- Clamps the outer rings of two thrust bearings into their housing, on the ball screw of a linear slide.
- Datum: the exposed face of the outer ring.
- The housing is 56 across with a 32 bore. Its end face stands 2 mm proud of the ring.
- Four M4 screws come through the housing on a 44 circle. They reach 7.5 mm beyond the ring face.
- The inner ring, 20.4 across, turns inside the outer ring, with a seal between them. A spacer 20 across and 6 long turns with it; beyond the spacer the screw, also 20 across, passes out through the cap.
- With the stops fully pressed, the carriage comes within 9.7 mm of the ring face.
- Thrust on the cap: 2.7 kN in such a hit.
- Light dust; 600 a year.

The cap must press on the rings and never on the housing. So its spigot is 2.6 long where the housing leaves 2, and a 0.6 mm gap stays open under the flange. It is turned and parted from C45 bar, then faced, drilled and blackened.

The spigot is 31.9 across for an easy fit in the bore. A recess of 27.5, 1 mm deep, keeps it off the inner ring and seals, so only the outer ring is touched. The 20.5 bore runs 0.25 mm clear of the spacer, which keeps most dust out without rubbing.

The flange is 5 thick and tapped M4 right through, so no nuts are needed on the carriage's side. Thrust enters at the ring and leaves at the screws, 7 mm further out: 2700 × 7.15 / (π × 31.9) = 193 N mm per mm, or 46 MPa in 5 mm of steel. As the gap stays open, the screws' own pull bends the flange too. Tightened to 1.5 N m, each pulls about 1500 / (0.2 × 4) = 1875 N. The four together give 7.5 kN, which keeps the rings seated through the hit and adds 128 MPa. The total of 175 MPa is well under the 300 or so at which C45 yields. The usual 3 N m for M4 would bring it to about 303 MPa, so the screws get 1.5 N m and thread lock, no more. The whole is 7.6 long, 2 mm short of the carriage.

The model, in CadQuery:

```python
"""Bearing cap. z = 0 is the outer face; the spigot presses on the outer rings, and the bore runs close round the spacer."""

import cadquery as cq

EASE = 0.5  # chamfer of the flange's rims and the spigot's end
PAIR_D = 32
PAIR_W = 9
HOUSING_D = 56
HOUSING_BORE_DEPTH = 20
HOUSING_PCD = 44
CAP_T, CAP_GAP, CAP_PLAY = 5, 0.6, 0.1  # the cap bears on the outer rings, not on the housing
CAP_SPIGOT_L = HOUSING_BORE_DEPTH - 2 * PAIR_W + CAP_GAP
CAP_RECESS_D, CAP_RECESS, CAP_BORE_D = 27.5, 1, 20.5

out, spigot = HOUSING_D / 2, (PAIR_D - CAP_PLAY) / 2

result = (
    cq.Workplane("XY")
    .circle(out)
    .extrude(CAP_T)
    .faces("|Z")
    .edges()
    .chamfer(EASE)
    .faces(">Z")
    .workplane()
    .circle(spigot)
    .extrude(CAP_SPIGOT_L)
    .faces(">Z")
    .edges()
    .chamfer(EASE)
    .faces(">Z")
    .workplane()
    .cboreHole(CAP_BORE_D, CAP_RECESS_D, CAP_RECESS)
    .faces(">Z")
    .workplane()
    .polarArray(HOUSING_PCD / 2, 0, 360, 4)
    .hole(4)
)
```
